- Screens an RJ45 jack, links the plug's screen to earth and keeps the jack from tipping.
- Datum: middle of the jack's front, on the board's top; x to the right seen from the front, y rearward, z up, mm.
- It wraps a plastic housing 15.6 wide and 16 high, y 0.2 to 16.3, which slides in from one end. Contacts leave its rear below z 4.2. Its mouth widens to 13.3 from z 6.15 to 9.85, back to y 6.5, and its underside stands 0.3 clear of the board back to y 5.6.
- Neighbouring jacks stand 16.2 apart.
- Front: a plug 11.7 wide enters an opening 11.9 × 6.8 from z 4.6, with latch slots 6.3 wide to z 13 and 4.06 wide to z 15.
- Board, 1.6 thick: 1.9 holes at x 7.9, y 14.8; x −7.9, y 12.2; and x ±4.6, y 5.2. A notch 5 wide, y 3 to 4.7, opens to a bare steel wall at y 3 that is flat down to z −7.
- Load: 50 N forward pull at z 14.
- Dry air; 480,000 a year.

The shell has to solder, spring and fold, so it is brass C260, 0.2 thick, nickel plated, from a progressive die. At 16 wide it leaves 0.2 to the next jack.

The rear flap stays open until the housing is in, then folds down to z 5.3, above the contacts. A slit eases that fold.

Two side legs and two toes under the front are soldered. The pull tips the jack over the point where the housing's underside meets the board, y 5.6, so the legs hold 50 × 14 / (9.2 + 6.6) = 44 N each. On 1.6 × 0.2 of brass that is about 140 MPa.

Two fingers in the mouth stand 11.2 apart and press on the 11.7 plug. A third, 4 wide and 6.5 long, reaches through the notch to the steel wall. Its stiffness is about 3.2 N/mm, so a third of a millimetre of press gives 1 N. A finger that only touched the wall would press with nothing, so this one is bent 3° further forward, which moves its tip by 6.5 × sin 3° = 0.34 mm. The model shows it free; the wall pushes it back. All three end in a curl, which slides without digging in.

The model, in CadQuery:

```python
"""Jack shell. Open, its rear flap stands straight out, so that it slides over the housing.
Here y runs forward and x to the left seen from the front, both against the brief's datum."""

from math import cos, radians, sin
import cadquery as cq

T = 1.5
TAIL = 3
JACK_W = 16
JACK_H = 16.2
JACK_D = 16.5
SHELL_T = 0.2
MOUTH_W, MOUTH_H, MOUTH_Z, LATCH_W, LEVER_W = 11.9, 6.8, 4.6, 6.3, 4.06  # IEC 60603-7 (RJ45)
CATCH_Z = 13
LEG_W, LEGS = 1.6, [(-1, -14.8), (1, -12.2)]  # side and y; staggered, so that jacks stand close
FOOT_Y = -3.3
TOE_X = 4.6
TOE_Y = -5.2
EARTH_W = 4
EARTH_Y = -4
EARTH_Z = -6.4
EARTH_FREE = 3  # degrees; the free earth finger is bent so much further forward than one that only touches the wall
FLAP_Z, FLAP_SLIT, SHELL_MARGIN, LEVER_CUT = 5.3, 5.5, 0.5, 1
RETURN_Y, SIDE_Y = -2, -2.2  # the face's edges turn back and stiffen the fingers' roots; the sides begin behind them
TOUCH_W = 3.5
TOUCH_L = 5.2
TOUCH_X = 6.25
TOUCH_ANGLE = 6.5
CURL_L, CURL_ANGLE, CURL_R = 0.9, 30, 0.6  # all fingers end turned away from what they touch
LEG_X, MOUTH_TOP, MOUTH_MID = (JACK_W - SHELL_T) / 2, MOUTH_Z + MOUTH_H, MOUTH_Z + MOUTH_H / 2


def step(point, length, angle):
    return point[0] + length * cos(radians(angle)), point[1] + length * sin(radians(angle))


def mirrored(half):
    """An outline from its right half."""
    return half + [(-x, *rest) for x, *rest in reversed(half)]


def left_side(path, t):
    """The left side of bent sheet: its start, its bends (three points each), its end."""
    points = [cq.Vector(*p[:2]) for p in path]
    along = [(b - a).normalized() for a, b in zip(points, points[1:])]
    normals = [cq.Vector(-d.y, d.x, 0) for d in along]
    bends = []
    for point, corner, a, b in zip(points[1:], path[1:], normals, normals[1:]):
        middle = a + b
        turn = 1 if a.cross(b).z > 0 else -1  # 1 is to the left
        radius = corner[2] + t / 2
        centre = point + middle.normalized() * (turn * 2 * radius / middle.Length)
        reach = t / 2 - turn * radius
        bends.append([centre + n.normalized() * reach for n in (a, middle, b)])
    return points[0] + normals[0] * (t / 2), bends, points[-1] + normals[-1] * (t / 2)


def bent(plane, path, t):
    """The section of bent sheet from its middle line: an end, corners (u, v, inner radius), an end."""
    start, bends, end = left_side(path, t)
    back_start, back_bends, back_end = left_side(path[::-1], t)
    section = plane.moveTo(start.x, start.y)
    for first, middle, last in bends:
        section = section.lineTo(first.x, first.y).threePointArc((middle.x, middle.y), (last.x, last.y))
    section = section.lineTo(end.x, end.y).lineTo(back_start.x, back_start.y)
    for first, middle, last in back_bends:
        section = section.lineTo(first.x, first.y).threePointArc((middle.x, middle.y), (last.x, last.y))
    return section.lineTo(back_end.x, back_end.y).close()


def across(y):
    """An x-z plane at y; its normal points to the rear."""
    return cq.Workplane("XZ", origin=(0, y, 0))


SIDES_PATH = mirrored([(LEG_X, 0), (LEG_X, JACK_H - SHELL_T / 2, SHELL_T)])
FLAPS_PATH = [(FOOT_Y, SHELL_T / 2), (-SHELL_T / 2, SHELL_T / 2, SHELL_T), (-SHELL_T / 2, JACK_H - SHELL_T / 2, SHELL_T),
              (SHELL_T / 2 - JACK_D, JACK_H - SHELL_T / 2, SHELL_T), (SHELL_T / 2 - JACK_D, FLAP_Z)]
RETURN_PATH = mirrored([(LEG_X, RETURN_Y), (LEG_X, -SHELL_T / 2, SHELL_T)])
TOE_PATH = [FLAPS_PATH[0], (TOE_Y, SHELL_T / 2, SHELL_T), (TOE_Y, -TAIL)]
EARTH_PRESS = (SHELL_T / 2 - EARTH_Z) * sin(radians(EARTH_FREE))  # moves the finger's tip past the wall's face
EARTH_KNEE, TOUCH_KNEE = (EARTH_PRESS - 2 * T - 0.4 * SHELL_T, EARTH_Z), step((TOUCH_X, -SHELL_T / 2), TOUCH_L, 270 - TOUCH_ANGLE)
EARTH_PATH = [FLAPS_PATH[0], (EARTH_Y, SHELL_T / 2, SHELL_T), (*EARTH_KNEE, CURL_R), step(EARTH_KNEE, CURL_L, 270 - CURL_ANGLE)]
TOUCH_PATH = [(JACK_W / 2 - 2 * SHELL_T, -SHELL_T / 2), (TOUCH_X, -SHELL_T / 2, SHELL_T), (*TOUCH_KNEE, CURL_R), step(TOUCH_KNEE, CURL_L, 270 + CURL_ANGLE)]
FOLD_L = radians(90) * (1 + 0.38) * SHELL_T  # bend allowance of the rear flap
FLAP_L = FOLD_L + JACK_H - 2 * SHELL_T - FLAP_Z


def shell_mouth():
    """The right edge of the opening in the shell's face, upward, as (x, z)."""
    sill, lintel, catch = MOUTH_Z - SHELL_MARGIN, MOUTH_TOP + SHELL_MARGIN, CATCH_Z + SHELL_MARGIN
    mouth, latch, lever = (w / 2 + SHELL_MARGIN for w in (MOUTH_W, LATCH_W, LEVER_W))
    return [(mouth, sill), (mouth, lintel), (latch, lintel), (latch, catch), (lever, catch)]


shut = True

fold = 2 * SHELL_T
path = FLAPS_PATH if shut else [*FLAPS_PATH[:3], (-JACK_D + fold - FLAP_L, JACK_H - SHELL_T / 2)]

sides = bent(across(SIDE_Y), SIDES_PATH, SHELL_T).extrude(JACK_D - fold + SIDE_Y)
flaps = bent(cq.Workplane("YZ"), path, SHELL_T).extrude(JACK_W / 2 - fold, both=True)
returns = (
    bent(cq.Workplane("XY", origin=(0, 0, JACK_H / 2)), RETURN_PATH, SHELL_T)
    .extrude(JACK_H / 2 - 3 * SHELL_T, both=True)
)
shell = sides.union(flaps).union(returns)

for side, y in LEGS:
    leg = cq.Workplane("XY", origin=(side * LEG_X, y, -TAIL)).box(SHELL_T, LEG_W, TAIL, centered=(True, True, False))
    shell = shell.union(leg)

for tongue, width, x in [(EARTH_PATH, EARTH_W, 0), (TOE_PATH, LEG_W, -TOE_X), (TOE_PATH, LEG_W, TOE_X)]:
    shell = shell.union(
        bent(cq.Workplane("YZ", origin=(x, 0, 0)), tongue, SHELL_T).extrude(width / 2, both=True)
    )

opening = (
    across(0)
    .polyline(mirrored([*shell_mouth(), (shell_mouth()[-1][0], JACK_H)]))
    .close()
    .extrude(LEVER_CUT)
)
shell = shell.cut(opening)

# a slit eases the last fold
slit_l = fold if shut else FOLD_L
slit = cq.Workplane("XY", origin=(0, fold - JACK_D - slit_l / 2, JACK_H)).box(FLAP_SLIT, slit_l, 2 * fold)
shell = shell.cut(slit)

touch = (
    bent(cq.Workplane("XY", origin=(0, 0, MOUTH_MID)), TOUCH_PATH, SHELL_T)
    .extrude(TOUCH_W / 2, both=True)
)
shell = shell.union(touch).union(touch.mirror("YZ"))

result = shell
```
